Each side of each coil in a nine-tooth servo stator needs insulation from the steel and from the coil next to it, at 325 V and winding heat. That makes 18 a motor and 360,000 a year. The space is half a slot, 63 mm long. Measured from the motor's axis along the tooth's centre line, it runs from the shoe at 16.3 mm to the yoke at 23.9 mm. It is bounded by the tooth's flank, 2.6 mm from that centre line, and by the slot's middle, at 20 degrees to it. Past the steel, the wire turns over a plastic saddle 2.8 mm high and reaches 7.1 mm out. The slot must stay open for winding, and every 0.1 mm of thickness costs copper.

Aramid paper 0.2 mm thick stands the heat and takes little from the slot. I cut it flat on a steel-rule die and crease it three times, so all folds are straight.

The strip lies on shoe, flank and yoke. Its last panel stands open while the coil is wound, then folds back over the copper along the slot's middle. The two edges stop 0.4 mm short of their corner by the shoe, and each liner keeps 0.05 mm from the middle, so two fit side by side. This leaves a slit about 0.4 mm wide with no paper between the coils. They are still 0.5 mm apart there, and that much air alone stands over 1 kV, against 325 V.

Its length has a step. Next to the tooth it stands 2 mm past the steel, which covers the edge and stays below the top of the saddle. From 1 mm off the flank, the yoke panel and the flap stand out 6 mm. There the flap parts the neighbouring coils over most of their 7.1 mm end turns.

CAD program (OpenSCAD, mm):

```openscad
// Slot liner. Lies on shoe, flank and yoke, and is folded back over the coil. z = 0 is the middle of the stack.

$fn = 96;

STACK_L = 63;
TEETH = 9;
TOOTH_W = 5.2;
SHOE = 16.3;
YOKE = 23.9;
// a liner wraps each coil side and stands out past the stack
LINER_T = 0.2;
LINER_OUT = 2;
FLAP_OUT = 6;
SLOT_GAP = 0.1;
PITCH = 360 / TEETH;

// The y at x that stays a gap short of the slot's middle.
function slot_side(x, gap) = x * tan(PITCH / 2) - gap / cos(PITCH / 2);

LINER_SEAM = 0.4;              // each of its two edges stops this far from their common corner
LINER_STEP = TOOTH_W / 2 + 1;  // where the long part begins

seam = [SHOE, slot_side(SHOE, SLOT_GAP / 2)];
r = 2 * LINER_T;

module section() {
    offset(r = r)
        offset(delta = -r)
            polygon([
                seam,
                [SHOE, TOOTH_W / 2],
                [YOKE, TOOTH_W / 2],
                [YOKE, slot_side(YOKE, SLOT_GAP / 2)]
            ]);
}

module folded() {
    difference() {
        section();
        offset(delta = -LINER_T)
            section();
        translate(seam)
            square(2 * LINER_SEAM, center = true);
    }
}

union() {
    linear_extrude(height = 2 * (STACK_L / 2 + LINER_OUT), center = true)
        folded();
    linear_extrude(height = 2 * (STACK_L / 2 + FLAP_OUT), center = true)
        intersection() {
            translate([SHOE + LINER_SEAM, LINER_STEP])
                square(YOKE);
            folded();
        }
}
```
